A microscope stand's two plastic fine-focus knobs need identical cores to hold them on their shaft: 6,000 a year.

Measure outward from the coarse knob's face behind the knob. The shaft is 2.96 mm, with a flat 1.1 mm from its axis between 6.5 and 13.5 mm. The knob has a 9.9 mm hole, open toward that face, that ends in a shoulder at 13.0 mm. A key hole through its side, 9.0 mm out, gives access to an M3 x 3 set screw.

At the left end a nylon washer fills the first 0.5 mm. A coil spring, 5.4 mm outside, then needs the space to 5.5 mm, where it pushes with 11 N. At the right end two washers, 7 mm across, fill the first 1.0 mm and bear directly on the core.

Torque is normally 30 N mm, at most 63 N mm.

A set screw tightened in plastic would soon strip its thread, so the core is brass, turned from C360 bar.

It is 10 mm across and presses into the knob's 9.9 mm hole. The leading end tapers to 9.4 mm so that it starts straight. At 12 mm long it fills the hole from 1.0 mm to the shoulder, which sets how far it goes in.

The bore is 3.0 mm, with 0.04 mm of play on the shaft. At the inner end it opens into a pocket 5.7 mm wide and 4.5 mm deep. With the 0.5 mm gap in front, that gives the spring its 5 mm. At the other end of the shaft the pocket stays empty, and the washers bear on the ring of metal around it.

The M3 hole crosses the core 8 mm from the inner end, in line with the key hole and over the shaft's flat. The 3.5 mm wall there takes the whole 3 mm screw below the surface.

CAD program (CadQuery, mm):

```python
"""Knob insert. z runs outward from its inner end, which lies 1.0 mm from the coarse knob's face."""

import cadquery as cq

fine_d = 3
insert_d = 10
insert_l = 12
insert_screw = 8
spring_d = 5.4
spring_pocket = 4.5
pocket_d = spring_d + 0.3


def turned(*points):
    """A solid of revolution about z from its (diameter, z) corners."""
    return (
        cq.Workplane("XZ")
        .polyline([(d / 2, z) for d, z in points])
        .close()
        .revolve(360, (0, 0, 0), (0, 1, 0))
    )


pocket = cq.Workplane("XY").circle(pocket_d / 2).extrude(spring_pocket)
screw_hole = (
    cq.Workplane("YZ", origin=(0, 0, insert_screw))
    .circle(3 / 2)
    .extrude(insert_d, both=True)
)

result = (
    turned((fine_d, 0), (insert_d, 0), (insert_d, insert_l - 0.8), (insert_d - 0.6, insert_l), (fine_d, insert_l))
    .cut(pocket)
    .cut(screw_hole)
)
```
